Each side of a delivery vehicle's driven axle needs a housing that joins the gear case to the wheel bearing, with a 25 mm drive shaft turning inside. Let the gear case's outer face be zero. The housing centres in a 40 mm bore there and carries an 8 mm flange plate against that face. An O-ring in the bore's mouth seals round the housing, and the differential's bearing begins 6 mm inside the face. A 17 × 30 × 7 mm seal at the inner end keeps the oil in the case. A 6004 bearing (20 × 42 × 12 mm) sits from 184 to 196 mm, held by a 42 mm bore circlip, and the turning hub's 49 mm barrel begins at 203 mm; its 30 mm neck reaches in to the bearing. A kerb blow loads the bearing sideways with 2.3 kN. 100 a year, used outdoors.

The blow acts 190 mm from the case and bends the tube with 437 N m. The weakest loaded section is the inner end of the flange's seat, where the seal's pocket reaches 2 mm under it: 41 mm outside and 30 mm inside, at about 91 MPa. S355 carries that and welds well. I turn and bore the piece from thick tube.

From the inner end, a 39.96 mm pilot enters the case by 5.5 mm, and the 41 mm seat takes the flange against a shoulder. The body is 44 mm in diameter. Its 28 mm bore clears the shaft by 1.5 mm all round and ends in a 30 mm pocket for the seal.

The outer end grows to 50 mm, because the 42 mm bearing seat would leave only 1 mm of a 44 mm tube. The circlip's groove follows the bearing, and the tube ends at 202 mm, 1 mm from the hub's barrel. Pilot, seal pocket and bearing seat are finished after welding, which would otherwise pull them out of line.

The model, in build123d:

```python
"""Axle tube. z runs outward along the axle from the hub's face, which the wheel bolts to; the gear case's outer face lies at z = -243."""

import math
from build123d import *

BASE = (Align.CENTER, Align.CENTER, Align.MIN)
LEAD_IN = 0.5
HUB_FACE = 300  # from the centre line to the face that the wheel bolts to
HUB_L = 40
B6004 = (20, 42, 12)
CASE_HALF = 57
AXLE_TUBE_D, AXLE_TUBE_BORE, AXLE_PILOT, FLANGE_SEAT, AXLE_HEAD = 44, 28, 40, 41, 50
AXLE_FLANGE_T = 8
AXLE_BEARING = -59  # inner face of the bearing in the tube's end, from the hub's face
SEAL = (17, 30, 7)
CRADLE_HALF = CASE_HALF + AXLE_FLANGE_T
TUBE_START, TUBE_END = CASE_HALF - 5.5 - HUB_FACE, -HUB_L - 1
AXLE_TUBE_STEPS = TUBE_START, [(AXLE_PILOT - 0.04, CASE_HALF - HUB_FACE), (FLANGE_SEAT, CRADLE_HALF - HUB_FACE), (AXLE_TUBE_D, AXLE_BEARING - 10), (AXLE_HEAD, TUBE_END)]
CIRCLIP_AT, CIRCLIP_GROOVE = AXLE_BEARING + B6004[2], (44.5, 1.85)  # DIN 472, 42 x 1.75
AXLE_TUBE_BORES = TUBE_START, [(SEAL[1], TUBE_START + SEAL[2] + 0.5), (AXLE_TUBE_BORE, AXLE_BEARING), (B6004[1], TUBE_END)]


def disc(d, low, high, x=0, y=0, mode=Mode.ADD):
    with Locations((x, y, low)):
        Cylinder(d / 2, high - low, align=BASE, mode=mode)


def turned(points, mode=Mode.ADD):
    """Revolves an outline of (radius, z) about z."""
    with BuildSketch(Plane.XZ) as outline:
        Polygon(*points, align=None)
    revolve(outline.sketch, Axis.Z, mode=mode)


def contour(start, steps, inside=False, blind=False):
    """The (radius, z) line of a stepped shaft or bore, with a lead-in at each edge that stands out."""
    way = -1 if inside else 1
    radii = [-way * math.inf, *(d / 2 for d, _ in steps), way * math.inf if blind else -way * math.inf]
    line = []
    for k, (d, end) in enumerate(steps, 1):
        r = d / 2
        first, last = (min(LEAD_IN, way * (r - other) / 2) for other in (radii[k - 1], radii[k + 1]))
        line += [(r - way * first, start), (r, start + first)] if first > 0 else [(r, start)]
        line += [(r, end - last), (r - way * last, end)] if last > 0 else [(r, end)]
        start = end
    return line


def shaft(outside, bore=None):
    """A turned blank from its steps."""
    line = contour(*outside)
    turned([(0, line[0][1]), *line, (0, line[-1][1])])
    if bore:
        hollow = contour(*bore, inside=True, blind=bore[1][-1][1] < line[-1][1])
        turned([(0, hollow[0][1]), *hollow, (0, hollow[-1][1])], Mode.SUBTRACT)


with BuildPart() as tube:
    shaft(AXLE_TUBE_STEPS, AXLE_TUBE_BORES)
    disc(CIRCLIP_GROOVE[0], CIRCLIP_AT, CIRCLIP_AT + CIRCLIP_GROOVE[1], mode=Mode.SUBTRACT)

result = tube.part
```
